Cables rise through the middle of a robot's base joint and twist as it swings ±170°. They must not rub on steel edges. Design the lining of that passage.

Heights count from the floor of a seat in the base's deck. The seat is Ø66 and 3 mm deep. Below it the deck has a Ø58 bore, which ends at −15.5. A fixed steel sleeve covers the seat from +3 up; its bore is Ø54 and it ends at +138.

The cable bundle is Ø45. During fitting, a Ø34.2 plug has to pass beside a Ø13 cable. Cables enter from below at a slant. The gearbox round the sleeve can warm everything by 40 K. There is no load but the cables' rubbing. 400 a year.

If the lining is free to turn, it follows the cables and they hardly slide on it. So it stands loose, held only by a flange trapped between the seat and the sleeve. Acetal slides well on steel without grease and turns cleanly from tube.

The plug and cable together need 47.2 mm, so the bore is 50. The tube is Ø53.5 in the 54 mm sleeve, with a wall of 1.75 mm. Warmed by 40 K it grows by about 0.24 mm, half its play. The flange is Ø64 and 2.7 thick, which leaves 0.3 mm of end play.

Below the flange a thicker foot, Ø57, runs down to −18 and so covers the deck's lower edge by 2.5 mm. Its mouth flares to Ø54.5 for the slanting cables. The top ends level with the sleeve, at +138. The thin wall needs a second chucking in long jaws.

The part in OpenSCAD (millimetres):

```openscad
/*
J1 cable liner. It stands loose in the sleeve, so that it turns with the cables and they rub on nothing.

The part's z = 0 is the lower end of its foot, so the seat's floor lies at z = 18. J1_OUT_Z, LINER_Z and SLEEVE_TOP
count from the underside of the robot's base, 200 below the seat's floor.
*/

$fn = 96;

LEAD = 0.5;  // lead-in chamfer of seats and spigots
SEAL_ANGLE = 30;
FLOAT = 0.3;  // end play of the flange between the seat and the sleeve
J1_OUT_Z = 203;
DECK_BORE = 58;
LINER_SEAT = [66, 3];  // takes the flange of the cable liner, under that of the sleeve
SLEEVE_TOP = 338;

J1_SLEEVE_BORE = 54;
LINER_Z = 182;
LINER_BORE = 50;  // its bore passes a power plug of 34.2 beside the other power lead
LINER_PLAY = 0.5;
LINER_L = SLEEVE_TOP - LINER_Z;
LINER_FOOT = J1_OUT_Z - LINER_SEAT[1] - LINER_Z;

FLARE_L = 3;  // the tapered mouth of the bore, by which a cable enters
FLARE_D = LINER_BORE + round(20 * FLARE_L * tan(SEAL_ANGLE)) / 10;

FOOT_D = DECK_BORE - 2 * LINER_PLAY;
FLANGE_D = LINER_SEAT[0] - 2;
FLANGE_TOP = LINER_FOOT + LINER_SEAT[1] - FLOAT;
TUBE_D = J1_SLEEVE_BORE - LINER_PLAY;

// (diameter, height) outline, anticlockwise
J1_LINER = [
    [FOOT_D, 0], [FOOT_D, LINER_FOOT],
    [FLANGE_D, LINER_FOOT], [FLANGE_D, FLANGE_TOP],
    [TUBE_D, FLANGE_TOP], [TUBE_D, LINER_L],
    [LINER_BORE, LINER_L], [LINER_BORE, FLARE_L],
    [FLARE_D, 0]
];

function unit(v) = v / norm(v);

// A closed, anticlockwise outline with its outside corners broken.
function chamfered(points, size = LEAD) =
    let (n = len(points))
    [for (i = [0 : n - 1])
        let (a = points[(i + n - 1) % n], b = points[i], c = points[(i + 1) % n])
        each cross(b - a, c - b) > 0
            ? [b + size * unit(a - b), b + size * unit(c - b)]
            : [b]];

// Revolves a (diameter, height) outline about the z axis.
module turned(points) {
    rotate_extrude()
        polygon(chamfered([for (p = points) [p[0] / 2, p[1]]]));
}

turned(J1_LINER);
```
